- The fixed outer gear of a planetary stage; three planets roll inside it.
- Planets: 21 teeth, module 1.5, pressure angle 25 degrees, 18 mm wide, centres 31.5 mm from the axis; they lie 0.9 to 18.9 mm from the outboard stop, with 0.2 mm of play each way. Their carrier has no bearing: it hangs on the next stage's sun, and floats another 0.3 mm endwise each way.
- Sun: 21 teeth, so the stage gives 4:1 with this gear held.
- It sits in a steel tube with an internal spline: module 1.5, 74 teeth, pressure angle 25 degrees, 110 mm over the tooth tips and 114.2 mm at their roots. Its gaps are 0.03 mm wider than half the pitch.
- Axial space in the tube, from the outboard stop: 0 to 19 mm, plus 0.2 mm of play. The stops touch it between 102 and 110 mm diameter.
- Torque to hold: 475 Nm at peak, a third of that for long running.
- The three planets should share the load although no part is perfectly centred.
- Runs in oil. 200 a year.

With a 21-tooth sun and 21-tooth planets, the ring must have 63 teeth. Each planet pushes with 475 / 3 / 0.04725 = 3.4 kN, which puts about 860 MPa on the flanks at peak. A thin ring would warp if it were quenched after cutting, so I take 42CrMo4 hollow bar sold at 32 HRC and cut it in that state. It stays round; the price is a softer flank than a case-hardened one.

The blank is turned, the inner teeth are shaped and the outer spline is hobbed. Between the two sets of teeth 4.5 mm of solid ring remains. The width is 19 mm. With all end play taken up the wrong way a planet reaches 18.9 + 0.2 + 0.3 = 19.4 mm and stands 0.4 mm out of the ring; 17.6 of its 18 mm still mesh, which adds about 1% to the pressure on the flanks.

The spline is cut loose on purpose, with about 0.15 mm of play along the circle and 0.1 mm over the tips. The flanks touch first, so the unloaded ring can shift 0.075 x cos 25° = 0.07 mm any way. Under torque, though, the flanks press it back to the middle with 475 / 0.0503 = 9.4 kN. One planet alone pushes it aside with 475 / 0.0428 = 11.1 kN, but the ring stops as soon as a second one takes about a tenth: 9.9 and 1.2 kN, 120° apart, push with √(9.9² + 1.2² - 9.9 x 1.2) = 9.4 kN. So the ring's play does not make the three planets share the load. For that the carrier, which has no bearing, must give way, and with it the sun it hangs on, because torque centres their spline too. If they don't, one planet's flanks see 860 x √(3 x 9.9 / 11.1) = 1400 MPa at peak, too much for 32 HRC. So coat the planets' teeth of the first drive with marking lacquer, run it under load and see that all three are marked alike. The ring needs no screws, because the neighbours stop it endwise.

CAD program (FreeCAD, mm):

```python
"""Input ring gear."""

import math

import FreeCAD as App
import Part
from FreeCAD import Vector


class Teeth:
    def __init__(self, module, count, root, tip):
        self.module, self.count, self.root, self.tip = module, count, root, tip


def polar(r, angle):
    return Vector(r * math.cos(math.radians(angle)), r * math.sin(math.radians(angle)), 0)


ANNULUS = Teeth(1.5, 63, 92.4, 98.25)
RING_SPLINE = Teeth(1.5, 74, 107.25, 114)
BACKLASH = 0.15
RING_LASH = 0.24
PRESSURE_ANGLE = 25
RING1_W = 19


def flank(teeth, thinner, points=5):
    """(radius, half angle) up an involute flank."""
    pitch_r, alpha = teeth.module * teeth.count / 2, math.radians(PRESSURE_ANGLE)
    base_r = pitch_r * math.cos(alpha)
    at_base = (math.pi * teeth.module / 2 - thinner) / (2 * pitch_r) + math.tan(alpha) - alpha
    low = max(base_r, teeth.root / 2)
    radii = [low + (teeth.tip / 2 - low) * k / (points - 1) for k in range(points)]
    rolls = [math.acos(min(base_r / r, 1)) for r in radii]
    return [(r, math.degrees(at_base - math.tan(roll) + roll)) for r, roll in zip(radii, rolls)]


def toothed(teeth, thinner):
    """The outline of a toothed wheel, with a tooth on +x."""
    side, pitch, root = flank(teeth, thinner, 3), 360 / teeth.count, teeth.root / 2
    foot, up, down = side[0][1], [polar(r, -half) for r, half in side], [polar(r, half) for r, half in side[::-1]]
    tooth = [
        Part.Arc(*up).toShape(),
        Part.Arc(up[-1], Vector(teeth.tip / 2, 0, 0), down[0]).toShape(),
        Part.Arc(*down).toShape(),
        Part.Arc(*[polar(root, turn) for turn in (foot, pitch / 2, pitch - foot)]).toShape(),
    ]
    return Part.Face(Part.Wire([
        edge.rotated(Vector(0, 0, 0), Vector(0, 0, 1), k * pitch) for k in range(teeth.count) for edge in tooth
    ]))


width = RING1_W

spline, teeth = toothed(RING_SPLINE, RING_LASH / 2), toothed(ANNULUS, -BACKLASH / 2)
ring = spline.extrude(Vector(0, 0, width)).cut(teeth.extrude(Vector(0, 0, width)))

result = ring
Part.show(result)
```
